Three million of these a year carry 32 A from a wire terminal into the arc chamber of a contactor. Taking the terminal screw as datum: a bought M4 x 12 screw with a captive clamp, 11.6 x 8 mm, presses the wire on the front face at 1.2 Nm. A contact tip of 6 mm diameter is brazed to the same face, its centre 17 mm inboard, and a moving tip lands there with about 3 N. Between the two, from 4.6 to 10.7 mm inboard, the part passes through a plastic wall, into which it is pushed from the terminal end and where it must stay without a fastener of its own. The terminal bay is 12 mm wide, and behind the part the screw has a free well.

Brass C260 suits a part that must conduct, hold a thread and bite into plastic. It is a flat strip 1.5 mm thick from a progressive die, silver plated. The neck is 8 mm wide, which gives 32 / (8 x 1.5) = 2.7 A/mm² and leaves a millimetre on each side of the tip.

Under the clamp the strip widens to an 11.6 mm pad, so the whole clamp bears on metal. The step between pad and neck lies 8.5 mm inboard and stops the strip when it is pushed home. Just beyond it a barb stands 0.25 mm out on each edge, sloped for going in, and bites into the wall.

A 1.5 mm sheet is too thin for an M4 thread, so the hole is drawn into a collar that reaches 1.5 mm further back. The 3 mm of thread is still only 0.75 diameters, and needs a test under repeated tightening.

The part in FreeCAD (millimetres):

```python
"""Main contact."""

import FreeCAD as App
import Part
from FreeCAD import Vector

EDGE_R = 0.8
BLEND = 0.3
TOOTH = 0.25
TOOTH_L = 1
NOSE_Y = 5.5
TOOTH_Y = 16.3
PAD_Y = 17.5


class M4:
    d = 4
    clamp = (11.6, 8)
    collar = 1.5


class MAIN:
    screw = M4
    screw_y = 26
    pad = 11.6
    neck = 8
    strip_t = 1.5


def tapped_collar(strip, screw, thickness):
    """An extruded, tapped hole at the origin of a strip that lies under z = 0."""
    height = thickness + screw.collar
    base = Vector(0, 0, -height)
    collar = Part.makeCylinder((screw.d + thickness) / 2, height, base)
    hole = Part.makeCylinder(screw.d / 2, height + 2, base - Vector(0, 0, 1))
    return strip.fuse(collar).removeSplitter().cut(hole)


def rounded_strip(corners, thickness):
    """A strip under z = 0 from corners (x, y, radius)."""
    points = [Vector(x, y, 0) for x, y, _ in corners]
    outline = Part.Face(Part.makePolygon(points + points[:1]))
    strip = outline.extrude(Vector(0, 0, -thickness))
    for x, y, r in corners:
        if r:
            middle = Vector(x, y, -thickness / 2)
            edges = [e for e in strip.Edges if e.CenterOfMass.distanceToPoint(middle) < 1e-4]
            strip = strip.makeFillet(r, edges)
    return strip


def both_halves(corners):
    return corners + [(-x, y, r) for x, y, r in reversed(corners)]


def tooth(x, y, height=TOOTH):
    """Corners of a barb on the edge x of a stamping that is pushed in toward -y."""
    return [(x, y - TOOTH_L, 0), (x + height, y, 0), (x, y + height / 2, 0)]


def contact_corners(pole):
    nose, barb, shoulder = (y - pole.screw_y for y in (NOSE_Y, TOOTH_Y, PAD_Y))
    return both_halves([(pole.neck / 2, nose, pole.neck / 3), *tooth(pole.neck / 2, barb), (pole.neck / 2, shoulder, BLEND),
                        (pole.pad / 2, shoulder, EDGE_R), (pole.pad / 2, pole.screw.clamp[1] / 2 + 0.5, EDGE_R)])


pole = MAIN

contact = rounded_strip(contact_corners(pole), pole.strip_t)
contact = tapped_collar(contact, pole.screw, pole.strip_t)

result = contact
Part.show(result)
```
